- A loose wall that parts ice from food in a cooler, and lifts out to cut on.
- Datum: the floor of the ice room, at mid-length.
- A groove, 7 mm wide and 5 mm deep, runs down both side walls and across the floor; its lower corners are rounded to 15 mm, and the edges of its own floor to 2.5 mm.
- The room is 187 mm wide at the floor and 204 mm wide 237 mm higher, where a ledge begins; the sides are straight.
- A wire basket hangs beside it, about 7.5 mm from the groove's middle plane.
- Melt water must still find its way past to the drain.
- Lifted by one cold, wet hand; knives, food, washing up.
- One per cooler, 5,000 a year.

Knives and food point to HDPE, which is kind to an edge and washes clean. It is injection moulded flat, 4 mm thick, through a wide gate on the top edge.

The outline follows the groove with 0.8 mm to spare on each side: about 195 mm wide at the foot, 212 mm at the head and 242 mm high, which brings it level with the ledge. Because it widens upward, it comes free as soon as it is lifted. The 7 mm groove is 3 mm wider than the board, enough for wet hands to find the slot. Once down, the board's foot rests on the rounded edges of the groove's floor, and its sides keep about 1.7 mm of play.

Melt water passes through two round-topped notches in the lower edge, 20 mm wide and 12 mm high, 50 mm to either side of the middle. The foot stands 5 mm below the floor of the room, so they leave 7 mm open above it. Without them there would be only the gaps at the board's sides: these are 0.8 mm, and ice that leans on the board shuts them against the groove.

The corners are rounded to 15 mm. A hand slot of 90 × 24 mm is centred 28 mm below the top edge, and serves to lift the board and to hold it when cutting.

The part in CadQuery (millimetres):

```python
"""Divider. A board that stands in the groove; its lower edge is at x = 0."""

from math import radians, tan
import cadquery as cq

WELL_W = 204
WELL_DRAFT = 2
FLOOR_Z = 46
LEDGE_Z = 283
SLOT_DEPTH = 5
SLOT_Z = FLOOR_Z - 5
DIVIDER_T = 4


def slot_width(z):
    return WELL_W + 2 * SLOT_DEPTH - 2 * (LEDGE_Z - z) * tan(radians(WELL_DRAFT))


height, foot, head = LEDGE_Z - SLOT_Z, slot_width(SLOT_Z) / 2 - 0.8, slot_width(LEDGE_Z) / 2 - 0.8
outline = (
    cq.Sketch()
    .polygon([(0, -foot), (height, -head), (height, head), (0, foot), (0, -foot)])
    .vertices()
    .fillet(15)
)
grip = (
    cq.Workplane("XY", origin=(height - 28, 0, DIVIDER_T))
    .slot2D(90, 24, 90)
    .extrude(-2 * DIVIDER_T, taper=1)
)
notches = (  # for melt water: 12 mm high, so they reach 7 mm above the room's floor
    cq.Workplane("XY", origin=(0, 0, DIVIDER_T))
    .pushPoints([(0, -50), (0, 50)])
    .slot2D(24, 20)  # half of its length lies in the board
    .extrude(-2 * DIVIDER_T, taper=1)
)
divider = cq.Workplane("XY").placeSketch(outline).extrude(DIVIDER_T, taper=1).cut(grip).cut(notches)

result = divider
```
